- When someone steps on a robot's sprung bumper, this part passes the load to a fixed arm. In normal running it must not rub.
- Datum: the inner face of the bumper's steel front, and its underside.
- Room inside the bumper: 1.5 to 62.5 mm above the underside.
- Fixed arm: 8 mm thick and 30 mm high, its middle 34 mm above the underside. It points at the front, and its tip ends 35 mm behind it.
- The arm's root is 108 mm behind the front.
- The bumper moves 30 mm toward the arm's root and can swing by 4 degrees.
- Load: 1,114 N downward.
- Yearly need: 200. The bumper is painted as one.

The part has to hang round the arm at every point of the stroke, so I chose a U of folded sheet with a window in its back. Its two legs are welded to the bumper's front.

The back stands 46 mm behind the front. The arm's tip passes it by 8 mm when the bumper is out, and when it is pressed in, 32 mm remain to the arm's root.

The window is 18 x 31 mm. Half a millimetre above and below keeps it off the arm in normal running but lets it sit down early under a foot. Five millimetres at each side leave room for the swing.

S235 of 3 mm carries the load: 1,114 / (8 x 3) = 46 MPa under the window's edge, and about 13 MPa in the legs. At 61 mm the U fills the height of the bumper. It is laser-cut, folded twice and painted with the bumper.

The part in FreeCAD (millimetres):

```python
"""Bumper stirrup."""

import FreeCAD as App
import Part
from FreeCAD import Vector

THIN = 1.5
TRAY_T = 3
PLATE = 8
BUMPER_H = 64
BUMPER_Z = 116
REST_H = 30
REST_Z = 150
STIRRUP_W, STIRRUP_DEEP, REST_PLAY = 64, 46, (5, 0.5)  # in the bumper; play round the arm, across and in height


def window(w, h, r, at, depth=20):
    box = Part.makeBox(w, depth, h, at - Vector(w / 2, depth / 2, h / 2))
    corners = [e for e in box.Edges if abs(e.CenterOfMass.y - at.y) < 1e-3]
    return box.makeFillet(r, corners)


def block(w, deep, high, r):
    """A block with its two upright edges at the far end rounded."""
    box = Part.makeBox(w, deep, high, Vector(-w / 2, 0, (BUMPER_H - high) / 2))
    corners = [e for e in box.Edges
               if abs(e.CenterOfMass.y - deep) < 1e-3 and abs(e.CenterOfMass.z - BUMPER_H / 2) < 1e-3]
    return box.makeFillet(r, corners)


def make_bumper_stirrup():
    """Slides clear of the fixed arm, and sits down on it under a foot."""
    high = BUMPER_H - 2 * THIN
    outer = block(STIRRUP_W, STIRRUP_DEEP, high, 2 * TRAY_T)
    inner = block(STIRRUP_W - 2 * TRAY_T, STIRRUP_DEEP - TRAY_T, high, TRAY_T)
    stirrup = outer.cut(inner)
    return stirrup.cut(window(PLATE + 2 * REST_PLAY[0], REST_H + 2 * REST_PLAY[1], 1.5,
                              Vector(0, STIRRUP_DEEP, REST_Z - BUMPER_Z)))


result = make_bumper_stirrup()
Part.show(result)
```
